In a robot's balancer, a compression spring 48 mm across outside and 36 or 38 mm inside presses up against this part with up to 875 N. Two 4 mm rods, threaded M4 at their tops, pull the part down; they stand 13 mm either side of the spring's axis. As it moves, it must pass freely over a fixed hanger on the same axis. The hanger has two 6 mm legs, 12 mm either side at right angles to the rods, joined by a bend. The bend hangs in an eye 18 mm across toward the rods and 9 mm thick, under a 13 mm hexagon. Neighbouring springs limit the diameter to 53 mm. Forty a year.

The spring needs a flat ring, and the hanger needs a hole through its middle. A 48 mm disc, laser cut from 6 mm mild steel, gives both. Every opening stays within 16 mm of the axis, so the coil rests on unbroken steel from 18 mm outward.

The window is 16 x 20 mm, which passes the eye and its hexagon. An 8 mm slot across it gives each 6 mm leg 1 mm of air all round.

The rods screw straight into the disc, since a nut 7 mm across would come within 0.5 mm of the eye. Six millimetres is one and a half diameters of M4 thread. Between eye and rod there are only 2 mm to share: 1 mm is air and 1 mm is steel beside the thread. That is the tight spot.

The weakest section runs through window and threads, with 20 mm of steel left: 437 N x 13.4 mm / 120 mm3 = 49 MPa.

The part in build123d (millimetres):

```python
"""Upper spring seat. It rises over the drawbar's loop and the anchor as the spring lets go.."""

from build123d import *

SPRING_D = 48
SEAT_THICK, SEAT_WINDOW, SEAT_PLAY = 6, (16, 20, 3), 1  # the window passes the anchor: its sides and their corners
DRAWBAR_D = 6
DRAWBAR_R = 12
TIE_ROD_D = 4
TIE_ROD_AT = 13
TIE_RODS = [(0, -TIE_ROD_AT), (0, TIE_ROD_AT)]
DOWN = (Align.CENTER, Align.CENTER, Align.MAX)
FACING = {"+Z": Rot(0, 0, 0), "-Z": Rot(180, 0, 0), "+X": Rot(0, 90, 0), "-X": Rot(0, -90, 0), "+Y": Rot(-90, 0, 0), "-Y": Rot(90, 0, 0)}


def on_face(normal, points):
    """Places for holes that enter a face which looks along the normal."""
    return Locations(*[Pos(*point) * FACING[normal] for point in points])


def at_height(z, points, normal="+Z"):
    return on_face(normal, [(x, y, z) for x, y in points])


def hole(d, depth):
    Cylinder(d / 2, depth, align=DOWN, mode=Mode.SUBTRACT)


with BuildPart() as disc:
    with BuildSketch():
        Circle(SPRING_D / 2)
        RectangleRounded(*SEAT_WINDOW, mode=Mode.SUBTRACT)
        SlotCenterToCenter(2 * DRAWBAR_R, DRAWBAR_D + 2 * SEAT_PLAY, mode=Mode.SUBTRACT)
    extrude(amount=SEAT_THICK)
    with at_height(SEAT_THICK, TIE_RODS):
        hole(TIE_ROD_D, SEAT_THICK)

result = disc.part
```
